Pop-up pins square a board on a router table. This part carries one pin's air cylinder and fixes it to the table's edge.

Datum: centre of the part's back face.

- Behind it, in three places, is a rail with two horizontal T-slots at heights ±18, with M6 slot nuts. The stop must slide along the rail for setting with its cylinder in place.
- In two other places it stands on a steel rib with four M6 holes at (±43, ±18).
- In front is a cylinder body 54 wide and 54 deep, held by two M6 x 65 screws at (±19, 0) that pass right through it.
- A board shoved against the pin pushes it outward with 500 N, 85 above the datum.
- 300 are needed a year.

One plate has to suit both mountings. I mill it from 12.7 mm flat 6061 bar, 110 x 64, with four 6.6 mm holes at (±43, ±18) that fit the slots and the rib alike.

Those holes lie outside the 54 mm body. The screw heads clear it by 11 mm, so the stop can be loosened, slid and tightened without taking the cylinder off.

The cylinder's two screws go into threads in the plate. They stick out 11 mm behind the body, and the 12.7 thickness takes all of that, nearly two diameters of thread, without touching the rail behind. The shove makes 42.5 Nm about the cylinder's screws. Levered over the plate's lower edge, 32 mm away, that and the push itself come to about 0.9 kN a screw, which such a thread holds easily.

The model, in CadQuery:

```python
"""Stop plate. Carries a stop cylinder; its back lies on y = 0."""

import cadquery as cq

HEAVY = 12.7
CLEAR = {3: 3.4, 4: 4.5, 5: 5.5, 6: 6.6, 8: 9, 10: 11, 12: 13.5, 16: 17.5, 24: 26}
STOP_PLATE = (110, 64)
STOP_SCREWS = (43, 18)
STOP_BODY_SCREWS = [(-19, 0), (19, 0)]

result = (
    cq.Workplane("XZ")
    .rect(*STOP_PLATE)
    .extrude(HEAVY)
    .edges("|Y")
    .fillet(5)
    .faces("<Y")
    .workplane(origin=(0, 0, 0))
    .rarray(2 * STOP_SCREWS[0], 2 * STOP_SCREWS[1], 2, 2)
    .hole(CLEAR[6])
    .pushPoints(STOP_BODY_SCREWS)
    .hole(6)
)
```
